Design the fixed centre of a small outrunner motor. It stands on a drone's arm, carries the stator and holds both bearings.

Datum: motor axis, with z = 0 on the arm's top face.
- Arm: four M3 screws on a 16 mm circle, reaching 3 mm above the face. A 6 mm hole on the axis gives access to the shaft's end screw.
- Stator: bore 11 mm, from z = 6 to 13. Its windings hang down to 4.4 mm.
- Bearings: two of 4 x 9 x 4 mm. The top of the upper one is at z = 14.

The rotor pulls up with 21 N through the lower bearing, and the stator twists with 0.22 N m. The free speed is 52,900 rpm, so the bearings must line up. The motor runs hot. Mass counts. 12,000 a year.

Thin walls and small threads call for a strong light metal: 7075-T6, turned from bar, with the feet milled afterwards.

Both bearing seats are 8.992 mm, a light press for a 9 mm ring, with retaining compound to hold as the aluminium warms and widens. Between them the bore narrows to 8 mm for 2.7 mm. The lower ring pushes up against that shoulder, so the 21 N doesn't hang on the press fit.

The tube is 10.96 mm outside, which leaves 0.02 mm a side for glue under the stator and a wall of 0.98 mm. A 12.2 mm step stops the stator at z = 6.

Four round-ended feet, 4.7 mm wide, reach out to the screws. They are 3.2 mm high: enough for 3 mm of thread, and 1.2 mm below the windings.

The model, in CadQuery:

```python
"""Motor base."""

import math

import cadquery as cq

MOTOR_PCD = 16  # four M3 on the 16 mm motor pattern
FOOT_D, FOOT_H, BASE_HUB_D, STATOR_SEAT_D = 4.7, 3.2, 12.8, 12.2
TUBE_D, TUBE_TOP, TUBE_BORE = 11, 14, 8
BEARING_D = 9
BEARING_W = 4
BEARING_SEAT = BEARING_D - 0.008
LOWER_BEARING, UPPER_BEARING = 3.3, TUBE_TOP - BEARING_W
STATOR_Z = 6
GLUE = 0.02


def turned(profile):
    """A round piece from its half section: radius and height."""
    return cq.Workplane("XZ").polyline(profile).close().revolve(360, (0, 0, 0), (0, 1, 0))


def base_feet():
    feet = cq.Workplane("XY").circle(BASE_HUB_D / 2).extrude(FOOT_H)
    for angle in (0, 90):
        feet = feet.union(cq.Workplane("XY").slot2D(MOTOR_PCD + FOOT_D, FOOT_D, angle).extrude(FOOT_H))
    feet = (
        feet.edges("|Z")
        .filter(lambda e: abs(math.hypot(e.Center().x, e.Center().y) - BASE_HUB_D / 2) < 0.01)
        .fillet(1.8)
    )
    return feet.rotate((0, 0, 0), (0, 0, 1), 45)


tube, seat, bore, lead = TUBE_D / 2 - GLUE, BEARING_SEAT / 2, TUBE_BORE / 2, 0.3
base = (
    base_feet()
    .union(turned([(0, FOOT_H), (STATOR_SEAT_D / 2, FOOT_H), (STATOR_SEAT_D / 2, STATOR_Z), (tube, STATOR_Z),
                   (tube, TUBE_TOP - lead), (tube - lead, TUBE_TOP), (0, TUBE_TOP)]))
    .cut(turned([(0, 0), (seat + lead, 0), (seat, lead), (seat, LOWER_BEARING + BEARING_W),
                 (bore, LOWER_BEARING + BEARING_W), (bore, UPPER_BEARING), (seat, UPPER_BEARING),
                 (seat, TUBE_TOP - lead), (seat + lead, TUBE_TOP), (0, TUBE_TOP)]))
    .faces(">Z").workplane(origin=(0, 0, TUBE_TOP))
    .polarArray(MOTOR_PCD / 2, 45, 360, 4)
    .hole(3)
)

result = base
```
